- Side pipe of a welded tee that brings all of a cooler's water, 10 m³/h, in or out.
- Heights are from the axis of the main pipe, which is 57 mm outside and has a 46 mm round opening facing this part.
- This part stands square on the main pipe, centred on the opening, and is welded all round from outside.
- At its top it enters a flange's weld socket, 57.4 mm bore, from height 82 mm to a floor at 90 mm. Leave a gap at the floor for weld shrinkage.
- River water, 7 bar working and 10.5 bar test.
- 120 a year.

I want a close fit on a round pipe, because TIG welding a wide, uneven gap in thin stainless burns through. So the lower end gets a milled saddle of 28.5 mm radius, the outside of the main pipe.

A full saddle between pipes of equal diameter would run down to the axis and thin out to a knife edge. I stop the two tips 12 mm above the axis, where about 2.6 mm of wall is left to weld. The saddle is milled halfway down from each side.

The stock is 57 x 3.5 mm pipe in 304. Its 50 mm bore carries the full flow at 2.78 / 1.96 = 1.4 m/s. The top is sawn square at 88.5 mm, which puts 6.5 mm into the socket and leaves 1.5 mm at the floor. The part is 76.5 mm tall overall, and is passivated.

The model, in CadQuery:

```python
"""Tee branch."""

import cadquery as cq

PIPE_D = 57
PIPE_WALL = 3.5
PIPE_BORE = PIPE_D - 2 * PIPE_WALL
TEE_ARM = 100  # from the tee's centre to each seal face
SADDLE_TIP = 12  # above the run's axis
FLANGE_T = 16
RAISED_H = 2
PIPE_SOCKET_L = 8
WELD_GAP = 1.5  # between a pipe's end and the floor of its socket
PIPE_END = TEE_ARM - RAISED_H - FLANGE_T + PIPE_SOCKET_L - WELD_GAP

run = cq.Workplane("XZ").circle(PIPE_D / 2).extrude(PIPE_END, both=True)

branch = (
    cq.Workplane("XY")
    .workplane(offset=SADDLE_TIP)
    .circle(PIPE_D / 2)
    .circle(PIPE_BORE / 2)
    .extrude(PIPE_END - SADDLE_TIP)
    .cut(run)
)

result = branch
```
